- One of two small wings on the ends of a model helicopter's flybar. The air on them damps and steers the rotor.
- Flybar: 4 mm steel rod with an M4 thread. It ends 285 mm from the rotor axis, and a lock nut stands against the paddle's inner end at 260.
- A brass rod, 4 x 80 mm, is available as balance weight and is glued in.
- It works at positive and negative angles alike, and must not twist the flybar: its centre of mass lies on the rod's axis, with the rod near 30% of the chord.
- Plan area at least 42 cm²; tip within 390 mm of the rotor axis.
- It spins at 1,750 rpm. With its weight it may reach 30 g.
- Sun, exhaust oil, knocks on the ground.
- 300 a year.

Equal work both ways calls for a symmetric section. I make it 57 mm in chord, 88 long and 8.5 thick, about 47 cm² after the corners are cut. The rod sits 17 mm behind the nose, at 30%.

A solid wing would have its centre of mass well behind the rod. The brass weight goes into the nose, 11.5 mm ahead of the rod, and a tapered hollow behind takes mass out of the tail. Its skins stay just over 1 mm thick. Sintered PA12 allows such a closed-in shape without a tool, and the hollow is open at the inner end, so the powder comes out.

The weight's bore ends 5.5 mm short of the tip, so spin presses the rod onto solid nylon and not against the glue.

At 30 g the pull is 0.03 × 183² × 0.304 = about 305 N. Over 25 mm of M4 thread that is 305 / (π × 4 × 25) = 1 MPa. The hole is sintered at core size and then tapped.

The model, in CadQuery:

```python
"""Paddle. Along y from its inner end, leading edge toward +x. A weight in the nose and a hollow behind bring its centre of mass onto the flybar."""

import math
import cadquery as cq

PRINT_PLAY = 0.2
PITCH = {2: 0.4, 2.5: 0.45, 3: 0.5, 4: 0.7, 5: 0.8, 6: 1, 8: 1.25, 10: 1.5}
FLYBAR_D = 4
FLYBAR_L = 570
PADDLE_V, PADDLE_L, PADDLE_CHORD, PADDLE_T, PADDLE_NOSE = 260, 88, 57, 8.5, 17
PADDLE_THREAD = FLYBAR_L / 2 - PADDLE_V + 1.5
WEIGHT_D, WEIGHT_L, WEIGHT_X, PADDLE_HOLLOW = 4, 80, 11.5, [(-4, 3, 1), (-16, 2.4), (-29, 0.9, 0.6)]


def rounded(body, corners):
    """Fillets the edges whose middles lie at the given points, each with its own radius."""
    for point, radius in corners:
        body = body.edges(cq.selectors.NearestToPointSelector(point)).fillet(radius)
    return body


def aerofoil(chord, thick, nose, tail):
    """A symmetric four-digit section whose leading edge lies at x = nose."""
    shape = lambda t: 5 * thick * (0.2969 * t ** 0.5 - 0.126 * t - 0.3516 * t ** 2 + 0.2843 * t ** 3 - 0.1036 * t ** 4) + t ** 3 * tail / 2
    points = [(nose - (k / 10) ** 2 * chord, math.copysign(shape((k / 10) ** 2), -k)) for k in range(-10, 11)]
    return cq.Workplane("XZ").spline(points, parameters=list(range(len(points)))).close()


WEIGHT_Y = 2

part = aerofoil(PADDLE_CHORD, PADDLE_T, PADDLE_NOSE, 1).extrude(-PADDLE_L)

tail = PADDLE_NOSE - PADDLE_CHORD - 1
corners = [(PADDLE_NOSE + 1, 0, 6), (PADDLE_NOSE + 1, PADDLE_L, 4), (tail, PADDLE_L - 4, 3), (tail, 12, 4), (-8, 0)]
planform = cq.Workplane("XY").polyline([c[:2] for c in corners]).close().extrude(9, both=True)
planform = rounded(planform, [((c[0], c[1], 0), c[2]) for c in corners if len(c) > 2])
part = part.intersect(planform)

thread = cq.Workplane("XZ").circle((FLYBAR_D - PITCH[FLYBAR_D]) / 2).extrude(-(PADDLE_THREAD + 3 * PITCH[FLYBAR_D]))
part = part.cut(thread)  # sintered at the core size, then tapped M4

weight = cq.Workplane("XZ").center(WEIGHT_X, 0).circle((WEIGHT_D + PRINT_PLAY) / 2).extrude(-(WEIGHT_Y + WEIGHT_L))
part = part.cut(weight)

corners = PADDLE_HOLLOW + [(x, -z, *r) for x, z, *r in reversed(PADDLE_HOLLOW)]
hollow = cq.Workplane("XZ").polyline([c[:2] for c in corners]).close().extrude(-(WEIGHT_Y + WEIGHT_L))
hollow = rounded(hollow, [((c[0], (WEIGHT_Y + WEIGHT_L) / 2, c[1]), c[2]) for c in corners if len(c) > 2])
part = part.cut(hollow)

result = part
```
